A sprung roller keeps a crawler's track chain taut. This part is the roller's body, on which the edges of the chain's plates run.

- Measured from the chain's middle plane, two 6000 bearings (10 x 26 x 8) sit with their inner faces at 8 mm on either side. Their outer rings turn with this part.
- Two polyamide guide rings, 50 mm across and 6 mm wide, flank the chain. Their bore is 32 mm for 4.4 mm, then opens to 33.3 mm at the outer face. They must stay on when polyamide swells in the wet.
- The chain is 17 mm wide over its pins.
- The chain presses with up to 400 N.
- The frame is 23 mm away on one side, the tensioner's arm 27 mm on the other.
- It works in wet rust dust, without lubrication of its surface.

Chain plates would cut into a plastic body, and plain steel would rust where they rub its coating off. I turn the barrel from stainless 303.

It is 36 mm long. The middle 24 mm is 36 mm in diameter and carries the chain, with 3.5 mm to spare at each end of the pins. There the barrel steps down to 32.1 mm, a light press fit for the guide rings, which sit against the step. A bead of 33 mm at each end snaps into the wider mouth of the ring. If the polyamide swells and the press fit goes slack, the bead still holds it.

Inside, each end is bored for a bearing to a depth of 10 mm, so the bearing lies 2 mm below the end face. The bore between them narrows to 22 mm, and its shoulders set the bearings 16 mm apart. The seats are 0.01 mm under size because the outer rings turn with the barrel and have no circlip. The wall over them is still 3 mm.

The model, in CadQuery:

```python
"""Roller barrel."""

import cadquery as cq

lead_in, edge_break = 0.5, 0.3
bearing_grip = 0.01  # on an outer ring that turns and has no circlip
bearings = {"6000": (10, 26, 8), "3901": (12, 24, 10), "6003": (17, 35, 10), "3201": (12, 32, 15.9)}  # bore, outside, width
roller_l = 36
roller_flange_t = 6
barrel_d = 36
barrel_step_d = 32
barrel_waist_d = 22
roller_sunk = 2
ring_grip = 0.1
bead_d, bead_w = 33, 1.5  # a flange snaps over this bead, and stays on when it swells in the wet


def stepped(z, *rows, bore=False):
    """Corners (diameter, z) of a turned face from z on. A row is a diameter and where it ends; an edge that stands out by 1.8 or more in diameter is chamfered, and a smaller one, like the bead's inner edge, stays sharp."""
    way, points = (1 if bore else -1), []
    sizes = [None, *(d for d, _ in rows), None]
    for before, (d, end), after in zip(sizes, rows, sizes[2:]):
        steps = [99 if other is None else way * (other - d) for other in (before, after)]
        a, b = [lead_in if step >= 5 else edge_break if step >= 1.8 else 0 for step in steps]
        points += [(d + way * 2 * a, z), (d, z + a)][not a:] + [(d, end - b), (d + way * 2 * b, end)][:1 + bool(b)]
        z = end
    return points


def half_section(outside, inside):
    """The sketch that a turned piece is revolved from."""
    return cq.Workplane("XZ").polyline([(d / 2, z) for d, z in outside + inside[::-1]]).close()


def barrel_profile():
    half, (_, seat, width) = roller_l / 2, bearings["6000"]
    step, shoulder = half - roller_flange_t, half - roller_sunk - width
    return (stepped(-half, (bead_d, bead_w - half), (barrel_step_d + ring_grip, -step), (barrel_d, step), (barrel_step_d + ring_grip, half - bead_w), (bead_d, half)),
            stepped(-half, (seat - bearing_grip, -shoulder), (barrel_waist_d, shoulder), (seat - bearing_grip, half), bore=True))


result = half_section(*barrel_profile()).revolve(360, (0, 0, 0), (0, 1, 0))
```
